- Closes the underside of a hoist's chassis and carries what sits round the lifting belt.
- Datum: the belt's centre, x across the hoist, y along it.
- Chassis: M4 threads in two bars, at x ±60, y -26 and 18.
- Belt: 50 mm wide along y. Its sewn loop is fed up through the plate.
- A belt guide screws on below with M4 at (11, -15) and (-11, 15). It passes on up to 0.35 kN sideways when the patient leans.
- Two 7 mm posts slide up and down at (22, 19) and (-22, -19). They need at least 2.5 mm of guided length.
- A pull-cord switch with an M12 neck at (-42, -22), and an M8 socket at (-45, -85).
- Room inside the cover: x ±80, y -120 to 60.
- 120 a year.

All the neighbours sit on one level, so a flat plate is enough, and laser cutting makes every opening at once. I use 3 mm 5052 aluminium: it gives the posts their guide length, needs no coating indoors, and adds little weight overhead.

It measures 136 x 146 mm with 12 mm corners. It runs to y -102 to carry the socket, and to 44 at the back. The belt's slot is 62 x 10 mm, so the thick sewn loop passes and the belt never touches the plate's cut edge; the guide below does the rubbing.

The sliding posts get 7.3 mm holes. The switch and socket get 12.2 and 8.2 mm, close round their threads, so their nuts bear fully. The leaning load lies in the plate's own plane and goes straight to the four chassis screws. Tumbling removes the burrs.

The part in CadQuery (millimetres):

```python
"""Bottom plate."""

import cadquery as cq

LIMIT_POSTS = ((22, 19), (-22, -19))
CORD_AT = (-42, -22)
SOCKET_AT = (-45, -85)
BELT_W = 50
BELT_SLOT = 10
MOUTH_SCREWS = ((11, -15), (-11, 15))
TIE_X, TIE_SCREW_Y = 60, (-26, 18)
BOTTOM_T, BOTTOM_X, BOTTOM_Y = 3, 68, (-102, 44)
PIVOT_D = 7

plate = (
    cq.Workplane("XY")
    .center(0, sum(BOTTOM_Y) / 2)
    .rect(2 * BOTTOM_X, BOTTOM_Y[1] - BOTTOM_Y[0])
    .extrude(BOTTOM_T)
    .edges("|Z")
    .fillet(12)
    .faces(">Z")
    .workplane(origin=(0, 0, 0))
    .slot2D(BELT_W + 12, BELT_SLOT, 90)
    .cutThruAll()
    .pushPoints([(s * TIE_X, y) for s in (-1, 1) for y in TIE_SCREW_Y] + [*MOUTH_SCREWS])
    .hole(4.5)
    .pushPoints(LIMIT_POSTS)
    .hole(PIVOT_D + 0.3)
    .pushPoints([CORD_AT])
    .hole(12.2)
    .pushPoints([SOCKET_AT])
    .hole(8.2)
)

result = plate
```
